- Lifts one corner of a 106 g quadcopter, turning clockwise seen from above.
- Thrust: 0.26 N at 18,000 rpm in hover on about 1.5 mN m; 0.5 N at 25,000 rpm, with 3.5 mN m at most.
- Datum: the motor's flat top, 14 across, z 0. The shaft, 1.5 across, stands 4.5 above it. Two M2 threads, 2 deep, lie 5 apart across the shaft; the screws are M2x5 with heads 3 across.
- Duct round it: bore 58 at z -3, opening to 63.6 at z 2. Guard ribs pass over the middle at z 8.4.
- Beginners fly it into furniture and hands.
- Quantity: 400,000 a year.

Blades that hit furniture should bend and spring back, so the material is nylon, which also flows well into thin sections when moulded.

Three blades span 53 mm, 5 mm less than the duct's bore. Their tips run at its mouth, where the gap is wider still. The tips move at 2618 rad/s x 26.5 mm = 69 m/s at full speed. Seen from above, the blades are widest, about 10 mm, at a radius of 16 mm. Their slope falls from 27 degrees at 8 mm radius to 17 degrees at 24 mm, because the outer sections move faster through the same air. The edges are blunt, 0.75 mm high, and widest at the middle line, where the mould parts.

The hub is 11.5 mm across and 5.6 mm high, 2.8 mm below the guard's ribs. A 1.55 mm bore centres it on the shaft. The screw heads sink into wells and grip 3.2 mm of nylon, which leaves 1.8 mm of thread in the motor. Two cores from below thin the hub.

The part in CadQuery (millimetres):

```python
"""Propeller CW."""

import math
import cadquery as cq

DRAFT = 1
SHAFT_D = 1.5
HUB_CLEAR = 2.15
HUB_HEAD = 3
PROP_R, HUB_D, HUB_H, HUB_PITCH, HUB_GRIP = 26.5, 11.5, 5.6, 5, 3.2
HUB_CORE_X = 3
BLADE = [(4, 2.6, 4.5, -2.8, 1.3, 1.1), (8, 3.6, 4.7, -3.8, 1, 1), (12, 4.5, 4.7, -5, 0.5, 0.9), (16, 4.8, 4.5, -5.4, 0.6, 0.85),
         (20, 4.5, 4.1, -5, 0.8, 0.8), (24, 3.7, 3.5, -4.2, 1.1, 0.8), (28, 1.3, 2.6, -3.4, 1.5, 0.8)]
BLADE_EDGE, BLADE_NOSE = 0.75, 0.3  # height of the blunt edges, and how far their middle stands out


def tan(angle):
    return math.tan(math.radians(angle))


def turned(*profile):
    """A solid of revolution about z from (r, z) corners."""
    return cq.Workplane("XZ").polyline(profile).close().revolve(360, (0, 0, 0), (0, 1, 0))


def post(d, root, tip, draft=DRAFT):
    """A drafted round boss or core pin, d across at its root."""
    r = d / 2
    return turned((0, root), (r, root), (r - abs(tip - root) * tan(draft), tip), (0, tip))


HUB_CORES = [(s * HUB_CORE_X, 0) for s in (1, -1)]
HUB_HOLES = [(0, s * HUB_PITCH / 2) for s in (1, -1)]


def blade_crest(lead, trail):
    """The control point of a section's cambered middle line."""
    return lead + (trail - lead) * 0.4 + cq.Vector(0, 0, 0.1 * (lead - trail).Length)


def blade_section(r, lead_y, lead_z, trail_y, trail_z, thick, hand):
    """A cambered blade section at radius r, with blunt edges that are widest at the middle line."""
    lead, trail = cq.Vector(r, hand * lead_y, lead_z), cq.Vector(r, hand * trail_y, trail_z)
    land = cq.Vector(0, 0, BLADE_EDGE / 2)
    crest = blade_crest(lead, trail)
    swell = cq.Vector(0, 0, thick * (lead - trail).Length / (lead_y - trail_y) - BLADE_EDGE / 2)
    nose = cq.Vector(0, hand * BLADE_NOSE, 0)
    front, back = lead - nose, trail + nose
    return cq.Wire.assembleEdges([
        cq.Edge.makeBezier([front + land, crest + swell, back + land]),
        cq.Edge.makeBezier([back + land, trail - nose, back - land]),
        cq.Edge.makeBezier([back - land, crest - swell, front - land]),
        cq.Edge.makeBezier([front - land, lead + nose, front + land]),
    ])


def propeller(hand):
    """hand: 1 turns anticlockwise seen from above, -1 clockwise."""
    blade = cq.Workplane(obj=cq.Solid.makeLoft([blade_section(*row, hand) for row in BLADE]))
    blade = blade.intersect(cq.Workplane("XY").circle(PROP_R).extrude(2 * HUB_H))

    prop = turned((0, 0), (HUB_D / 2 - 0.03, 0), (HUB_D / 2, HUB_H / 2), (HUB_D / 2 - 0.03, HUB_H), (0, HUB_H))
    prop = prop.faces(">Z").edges().fillet(0.4)
    for angle in (0, 120, 240):
        prop = prop.union(blade.rotate((0, 0, 0), (0, 0, 1), angle))

    prop = prop.cut(cq.Workplane("XY").circle((SHAFT_D + 0.05) / 2).extrude(HUB_H))  # the motor's shaft is the pilot
    prop = prop.cut(turned((0, 0), (SHAFT_D / 2 + 0.3, 0), (0, SHAFT_D / 2 + 0.3)))  # its lead-in
    prop = prop.cut(cq.Workplane("XY").pushPoints(HUB_HOLES).circle(HUB_CLEAR / 2).extrude(HUB_H))
    for x, y in HUB_HOLES:
        prop = prop.cut(post(HUB_HEAD + 0.35, HUB_H, HUB_GRIP).translate((x, y, 0)))

    # the two wells run together over the shaft
    top = cq.Plane(origin=(0, 0, HUB_H), xDir=(1, 0, 0), normal=(0, 0, -1))
    prop = prop.cut(cq.Workplane(top).rect(1.8, HUB_PITCH).extrude(HUB_H - HUB_GRIP, taper=DRAFT))

    for x, y in HUB_CORES:  # cored from below
        prop = prop.cut(post(2.8, 0, HUB_H - 1.3).translate((x, y, 0)))
    return prop


result = propeller(-1)
```
